- Insulates the copper in one slot of a motor stator from the steel.
- The slot is 65 mm long. Counted from the motor's axis, it starts at radius 28.3, 4.0 mm wide, and widens between straight flanks to a round bottom of radius 3.2 centred at 37.5. Its 2 mm mouth faces the axis.
- A separate flat wedge, 3.6 mm wide and 0.35 mm thick, closes the mouth once the wires are in. It lies from radius 28.3 to 28.65.
- Wires enter from the mouth side and turn sharply at both ends of the stack.
- The slot has about 64 mm², and copper needs 26 mm² of it, loosely packed.
- 220 V supply, 1,500 V test to earth, class B temperature (130 °C). Everything is varnished afterwards.
- 24 per motor, 480,000 a year.

Polyester film suits class B and holds a fold. I take it 0.2 mm thick: round flanks and bottom it uses under 6 mm² of the slot's 64, so the wires still go in easily.

A flat blank is cut with a steel-rule die and bent hot to the slot's outline. The slot's round bottom means the film needs no sharp crease, where it could crack. The side toward the axis stays open for the wires.

At that side a flat wedge isn't enough. The film's edges end at radius 28.5 and would overlap it by only 0.15 mm, so the surface path from copper round the film's edge to the steel tooth would be about 0.35 mm, and only enamel and varnish would be left to hold the 1,500 V test. So I ask the wedge's designer for a channel of the same thickness, 3.6 mm wide outside, with legs up to radius 31.5. They reach 3 mm up inside the liner's flanks, and the path is then about 3 mm. The channel fits between the liner's edges, which are 3.67 mm apart, and its legs take only 2 mm² from the wires.

The liner is 71 mm long, so a 3 mm cuff stands out at each end of the stack. The wires turn there, and without the cuff they would bear on the bare steel edge; it also lengthens the surface path from copper to core. The varnish fixes the film, so it has no tabs or locks.

The part in build123d (millimetres):

```python
"""Slot liner. A folded film, open toward the bore; its cuffs stand out of the stack."""

import math
from functools import cache
from build123d import *

STACK_L = 65
SLOTS = 24
TOOTH_W = 3.4
SLOT_R = 28.3
SLOT_ARC_R = 37.5
LINER_T = 0.2
CUFF = 3
WEDGE_W = 3.6
LINER_L = STACK_L + 2 * CUFF
SLOT_ROUND = SLOT_ARC_R * math.sin(math.pi / SLOTS) - TOOTH_W / 2


@cache
def slot_outline(inset=0.0):
    """One stator slot along +x, between parallel teeth, with a round bottom."""
    half = math.pi / SLOTS
    width = lambda r: r * math.tan(half) - (TOOTH_W / 2 + inset) / math.cos(half)
    near, far = SLOT_R + inset, SLOT_ARC_R - (SLOT_ROUND - inset) * math.sin(half)
    with BuildSketch() as slot:
        Polygon((near, -width(near)), (far, -width(far)), (far, width(far)), (near, width(near)), align=None)
        with Locations((SLOT_ARC_R, 0)):
            Circle(SLOT_ROUND - inset)
    return slot.sketch


with BuildPart() as liner:
    with BuildSketch():
        add(slot_outline())
        add(slot_outline(LINER_T), mode=Mode.SUBTRACT)
        with Locations((SLOT_R, 0)):
            Rectangle(2 * LINER_T, 2 * WEDGE_W, mode=Mode.SUBTRACT)
    extrude(amount=LINER_L / 2, both=True)

result = liner.part
```
